The last fixed ring of a robot's wrist clamps the tool flange's roller bearing and holds the seal round the turning flange.

Positions along the roll axis, from the wrist centre:
- Bearing outer ring: Ø62, face at 69.5, with a Ø50 recess 2.3 deep that also holds a 48 × 1 O-ring.
- Tool flange: Ø40, turning, its face at 80. Tools locate on its rim, so the ring must stay at least 1.5 behind that face.
- Lip seal: 40 × 47 × 4, pressed in from the bearing's side.
- Twelve M2.5 cap screws on a Ø55 circle, every 30° from 15°, pull 2.5 kN each. Heads are Ø4.5 × 2.5 and seat at 73.
- A zero line is needed at 26°.

The surface is wiped with alcohol. Yearly need: 400.

Twelve screws at 2.5 kN press this ring on the bearing with 30 kN, and its face is wiped in use. Stainless 303 suits both, turned with spigot and seal seat in one chucking so that the seal runs true to the bearing.

The outside follows the bearing at 62 mm. The front ends at 78, so the flange stands 2 mm proud. A 49.97 mm spigot, 1.5 mm long, centres the ring and leaves 0.8 mm for the O-ring.

The 47 mm seat stops at 76.5. The remaining 1.5 mm lip backs the seal and clears the flange by 0.5 mm. Counterbores of 4.8 mm sink the heads 2.5 mm below the face and leave 3.5 mm under them. Outside them the wall is 1.1 mm, the thinnest place. The zero line is cut 0.25 mm deep.

The part in CadQuery (millimetres):

```python
"""End ring."""

import cadquery as cq

EDGE = 0.3  # lead-in on turned edges
SLIP = 0.03  # off a spigot or a sliding seat
CLEAR = {2.5: 2.9, 3: 3.4, 4: 4.5, 6: 6.6}  # ISO 273 medium
OUTPUT_D = 62
MARK_ANGLE = 26
BAND_END = 69.5
END_FACE = 78
OUTPUT_PCD, OUTPUT_HEAD_D, OUTPUT_HEAD_Z = 55, 4.8, 73
SPIGOT_D = 50
SPIGOT_H = 1.5
SEAL6, SEAL6_END = (40, 47, 4), 76.5
FLANGE_D = 40
TICK_DEPTH = 0.25


def stepped(z, *steps, bore=False, edge=EDGE):
    """A turned contour as (radius, z), from z through steps of (diameter, end). Exposed corners are chamfered."""
    way, points = -1 if bore else 1, []
    radii = [None, *(d / 2 for d, _ in steps), None]
    for k, (d, end) in enumerate(steps):
        r = d / 2
        first, last = (edge if other is None else min(edge, max(way * (r - other), 0) / 2) for other in (radii[k], radii[k + 2]))
        points += [(r - way * first, z), (r, z + first)] if first else [(r, z)]
        points += [(r, end - last), (r - way * last, end)] if last else [(r, end)]
        z = end
    return points


def bored(z, *steps, edge=EDGE):
    return stepped(z, *steps, bore=True, edge=edge)


outside = stepped(BAND_END - SPIGOT_H, (SPIGOT_D - SLIP, BAND_END), (OUTPUT_D, END_FACE))
bore = bored(BAND_END - SPIGOT_H, (SEAL6[1], SEAL6_END), (FLANGE_D + 1, END_FACE))

ring = (
    cq.Workplane("XZ")
    .polyline(outside + bore[::-1])
    .close()
    .revolve(360, (0, 0), (0, 1))
    .copyWorkplane(cq.Workplane("XY", origin=(0, 0, END_FACE)))
    .polarArray(OUTPUT_PCD / 2, 15, 360, 12)
    .cboreHole(CLEAR[2.5], OUTPUT_HEAD_D, END_FACE - OUTPUT_HEAD_Z)
)

tick = (
    cq.Workplane("YZ", origin=(0, 0, END_FACE))
    .polygon(4, 2 * TICK_DEPTH)
    .extrude(OUTPUT_D)
    .rotate((0, 0, 0), (0, 0, 1), MARK_ANGLE)
)

result = ring.cut(tick)
```
